On each side of a spraying drone's frame, a shallow walled pocket holds the outer bolts of an arm hinge. It needs a lid that keeps dirt and spray off the bolt heads and comes off for checking them.

- The pocket's wall is 3 mm thick and level on top. Measured from the front screw, its outer corners are (-5, -9), (4.5, -9), (22.5, 42.5), (-7, 68), (-14, 65) and (-21, 15) mm.
- Two 2.9 mm tapping screws hold the lid, at (0, 0) and (-7, 56.5).
- All bolt heads end below the wall's top.
- The left pocket mirrors the right one.
- It carries no load but its screws and a careless hand, outdoors and among farm chemicals.
- 800 are needed a year.

Nothing under the lid reaches above the wall, so a flat plate will do. It follows the wall's outer corners, rounded by 2 mm so that they don't catch gloves.

I cut it by laser from 1.5 mm 5052-H32 sheet, which needs no tool at 800 a year, then tumble and anodise it against the chemicals. The screws are only 57 mm apart, a short span for this thickness.

The two holes are plain, 3.4 mm for the 2.9 mm screws. Without countersinks or bends the plate has no upper side: turned over, it fits the left pocket, so one part number covers both.

CAD program (build123d, mm):

```python
"""Lid of the right bolt pocket; turned over, it fits the left one. The front screw, from which the brief measures, stands here at (229, -253); z = 0 lies on the pocket's wall."""

from build123d import *

CLEAR_M3 = 3.4
WING_FACET = [(224, -262), (233.5, -262), (251.5, -210.5), (222, -185), (215, -188), (208, -238)]
WING_T = 1.5
WING_SCREWS = [(229, -253), (222, -196.5)]
CUT = Mode.SUBTRACT

with BuildPart() as cover:
    with BuildSketch():
        Polygon(*WING_FACET, align=None)
        fillet(vertices(), 2)
        with Locations(*WING_SCREWS):
            Circle(CLEAR_M3 / 2, mode=CUT)
    extrude(amount=WING_T)

result = cover.part
```
